This part turns a tap's diverter between bath and shower. Heights run outward from its rim, 0.5 mm off the body's shoulder; twelve o'clock is up.

- Body: 28 mm boss; on it a collar, 25.3 mm outside and 23 mm inside, up to 9.5 mm. A notch in its edge, down to 7 mm, lets a 4 mm rib swing 60° either side of twelve.
- Inside the collar: a nut 16 mm across up to 10.5 mm, and an 11 mm clip up to 12 mm.
- Spindle: 7.94 mm, ending at 21 mm, with an M4 thread; flat at twelve o'clock, 3 mm off the axis and 7.5 mm long. Screw head 8 × 3.1 mm.
- Cap: 18 mm head on a 15.9 mm shank; legs 3.5 mm wide at three and nine catch 7 mm deep. Must be removable.
- Misuse: 3 Nm against the stop.
- Wet hands. 30,000 a year.

A soapy hand slips on a plain round knob, so one fin, 4 mm thick, reaches 32 mm from the axis. The 3 Nm is then 94 N at its end, and the fin also shows the setting.

Chromed zinc, pressure die cast, forms the fin, the hollow skirt and the D-shaped socket in one shot. Sockets and skirt have draft.

A 3.9 mm rib inside the skirt runs in the collar's notch. It takes the 3 Nm straight into the body, as about 250 N, so the spindle never feels it. The skirt passes round the 25.3 mm collar yet stays flush with the 28 mm boss, which leaves it less than 1 mm thick.

A 2.5 mm web rests on the spindle's end and takes the screw. Two windows in it let the cap's legs hook underneath, and a nick in the front edge lets a blade lift the cap. The height of 28 mm covers the screw's head.

The part in CadQuery (millimetres):

```python
"""Knob."""

import math

import cadquery as cq

CAST_PLAY = 0.12
BOSS_D = 28
BOSS_H = 21.5
COLLAR_D = 25.3
COLLAR_H = 29
RIB_T = 4
SPINDLE_D = 7.94
FLAT_Y = 3
FLAT_L = 7.5
KNOB_GAP, KNOB_H, KNOB_TOP_D, KNOB_WAIST, WAIST_H, KNOB_FLAT, KNOB_EDGE = 0.5, 28, 29.5, 23.5, 18.5, 12.3, 0.6
FIN_L, FIN_NECK, FIN_TIP, FIN_T, CAP_D = 32, 9, 13, 4, 18
WEB_UNDER = 21
WEB_TOP = 23.5
CAP_SEAT = 16
CAP_LEG = 3.5
NICK_W = 3.5
NICK_T = 0.5


def turned(outside, bore=0):
    """Round piece from (diameter, z) corners; the bore is such a list or one diameter."""
    bore = bore if isinstance(bore, list) else [(bore, outside[0][1]), (bore, outside[-1][1])]
    return (
        cq.Workplane("XZ")
        .polyline([(d / 2, z) for d, z in outside + bore[::-1]])
        .close()
        .revolve(360, (0, 0, 0), (0, 1, 0))
    )


r, skirt, hub = KNOB_TOP_D / 2, COLLAR_D + 1, WEB_UNDER - FLAT_L + 1
body = (
    cq.Workplane("XZ")
    .moveTo(BOSS_D / 2, 7)
    .spline(
        [(KNOB_WAIST / 2, WAIST_H), (r, KNOB_H - 2)],
        tangents=[(0, 1), (0, 1), (0.7, 0.7)],
        includeCurrent=True,
    )
    .lineTo(r, KNOB_H)
    .lineTo(0, KNOB_H)
    .lineTo(0, 0)
    .lineTo(BOSS_D / 2, 0)
    .close()
    .revolve(360, (0, 0, 0), (0, 1, 0))
)

neck_x, neck_y = FIN_NECK / 2 - 0.5, r + 1.5
fin = (
    cq.Sketch()
    .segment((0, 0), (8, r - 3.5))
    .segment((8, r - 3.5), (neck_x, neck_y))
    .segment((neck_x, neck_y), (FIN_TIP / 2, FIN_L))
    .arc((FIN_TIP / 2, FIN_L), (0, FIN_L + 0.4), (-FIN_TIP / 2, FIN_L))
    .segment((-FIN_TIP / 2, FIN_L), (-neck_x, neck_y))
    .segment((-neck_x, neck_y), (-8, r - 3.5))
    .segment((-8, r - 3.5), (0, 0))
    .assemble()
    .vertices(cq.selectors.BoxSelector((-neck_x - 0.5, neck_y - 0.5, -1), (neck_x + 0.5, neck_y + 0.5, 1)))
    .fillet(6)
)
body = body.union(cq.Workplane("XY", origin=(0, 0, KNOB_H)).placeSketch(fin).extrude(-FIN_T))

# flattened side opposite the fin
flattening = cq.Sketch().circle(r + 1).push([(0, 80 - KNOB_FLAT)]).circle(80, mode="s")
body = body.cut(cq.Workplane("XY", origin=(0, 0, WAIST_H)).placeSketch(flattening).extrude(KNOB_H))
body = body.edges(">Z").fillet(KNOB_EDGE)

# Skirt's room, stop rib, hub with a flat and windows for the cap's legs
room = (
    turned(
        [(skirt, 0), (skirt - 0.3, 10), (20, 14), (19.5, WEB_UNDER)],
        [(0, 0), (0, hub), (11, hub), (11.5, WEB_UNDER)],
    )
    .edges(">Z")
    .fillet(0.4)
)
rib_draft = 7 * math.tan(math.radians(1.5))
rib = (
    cq.Workplane("XY", origin=(0, COLLAR_D / 2, COLLAR_H - BOSS_H - KNOB_GAP + 0.4))
    .rect(RIB_T - 0.1, 4)
    .workplane(offset=7)
    .rect(RIB_T - 0.1 + 2 * rib_draft, 4 + 2 * rib_draft)
    .loft(ruled=True)
)
body = body.cut(room.cut(rib))

bore_r, flat = (SPINDLE_D + CAST_PLAY) / 2, FLAT_Y + CAST_PLAY / 2
bore_draft = (WEB_UNDER - hub) * math.tan(math.radians(0.6))
mouth_r, mouth_flat = bore_r + bore_draft, flat + bore_draft
flat_x = math.sqrt(bore_r**2 - flat**2)
mouth_x = math.sqrt(mouth_r**2 - mouth_flat**2)
spindle = (
    cq.Workplane("XY", origin=(0, 0, hub))
    .moveTo(-mouth_x, mouth_flat)
    .threePointArc((0, -mouth_r), (mouth_x, mouth_flat))
    .close()
    .workplane(offset=WEB_UNDER - hub)
    .moveTo(-flat_x, flat)
    .threePointArc((0, -bore_r), (flat_x, flat))
    .close()
    .loft(ruled=True)
)
body = body.cut(spindle)

body = body.cut(turned([(4.5, WEB_UNDER), (4.7, WEB_TOP), (CAP_SEAT, WEB_TOP), (CAP_SEAT + 0.2, KNOB_H)]))

windows = (
    cq.Workplane("XY", origin=(0, 0, WEB_UNDER))
    .circle(CAP_SEAT / 2)
    .circle(CAP_SEAT / 2 - 1.8)
    .extrude(WEB_TOP - WEB_UNDER)
    .intersect(
        cq.Workplane("XY", origin=(0, 0, WEB_UNDER)).rect(CAP_D, CAP_LEG + 0.4).extrude(WEB_TOP - WEB_UNDER)
    )
)
body = body.cut(windows)

# nick for prising the cap off
nick = cq.Workplane("XY", origin=(0, CAP_SEAT / 2, KNOB_H - NICK_T)).box(
    NICK_W, CAP_D - CAP_SEAT + 2, NICK_T, centered=(True, True, False)
)
result = body.cut(nick)
```
